A linear actuator lifts the brush deck of a cleaning robot, and its upper eye hangs between two of these posts. Design one post; the pair is made from the same piece. Volume is 3,000 posts a year.

Datum is the eye's 10 mm cross pin. The frame's base plate lies 113 mm below it, 10 mm thick, with an opening for the actuator that starts 33 mm ahead of the pin. Further ahead are two 11 mm holes for this post, at 52 and 84 mm. The eye is 20 mm wide, and the holes' centres lie 14 mm from its middle.

The actuator tilts a little as it works. From 12 mm below the pin downward it needs the room up to 26 mm ahead of it. A jammed deck pulls down with 900 N on the pair. The place is damp.

The pin hangs over an opening, so the post has to stand ahead of it and reach back. That gives a cranked outline: a 73 mm foot, a leaning upright and a short arm 27 mm deep. The arm's underside lies 11 mm below the pin, and the upright starts 32 mm ahead of it, so the tilting actuator stays clear.

Each post takes 450 N. Where the arm leaves the upright this gives 450 × 32 = 14.4 N m on 729 mm³, about 20 MPa. Thinner steel would carry that, but 6 mm gives the pin a broad seat and leaves 1 mm of play beside the eye.

The outline is laser cut from S235, so it needs no bend and no press tool. Two 9 mm wide tenons drop 8 mm into the base plate's holes and are plug welded. The pin's hole is drilled to 10.2 mm. Powder coating follows on the welded frame, with the pin's holes plugged: 0.1 mm of powder a side would take up all their 0.2 mm of play. The bare bores are greased against the damp.

The model, in CadQuery:

```python
"""Actuator post. The pin's axis lies at y = 0, z = 345; -y points ahead, z up, and x = 0 is one face of the plate."""

import cadquery as cq

BODY_Z = 232
BASE_T = 10
PLATE_T = 6
BASE_Z = BODY_Z - BASE_T
TENON_L = 8
TENONS = {"cheek": (-80, 80), "gusset": (130,), "hanger": (-11, 11), "post": (-84, -52), "cradle": (-540, -490), "side": (-265, -115), "bulkhead": (-140, 140)}
LIFT_Z = (188, 345)
LUG_BORE = 10.2

BASE_TOP = BASE_Z + BASE_T

z = LIFT_Z[1]
post = (
    cq.Workplane("YZ")
    .polyline([(-115, BASE_TOP), (-42, BASE_TOP), (-32, z - 11), (13, z - 11), (13, z + 16), (-65, z + 16)])
    .close()
    .extrude(PLATE_T)
)
for u, v, radius in [(-32, z - 11, 8), (13, z - 11, 8), (13, z + 16, 14), (-65, z + 16, 20)]:
    post = post.edges("|X").edges(cq.selectors.NearestToPointSelector((PLATE_T / 2, u, v))).fillet(radius)

tenons = (
    cq.Workplane("YZ")
    .pushPoints([(u, BASE_TOP) for u in TENONS["post"]])
    .rect(9, 2 * TENON_L)
    .extrude(PLATE_T)
)
bore = cq.Workplane("YZ").center(0, z).circle(LUG_BORE / 2).extrude(PLATE_T)

result = post.union(tenons).cut(bore)
```
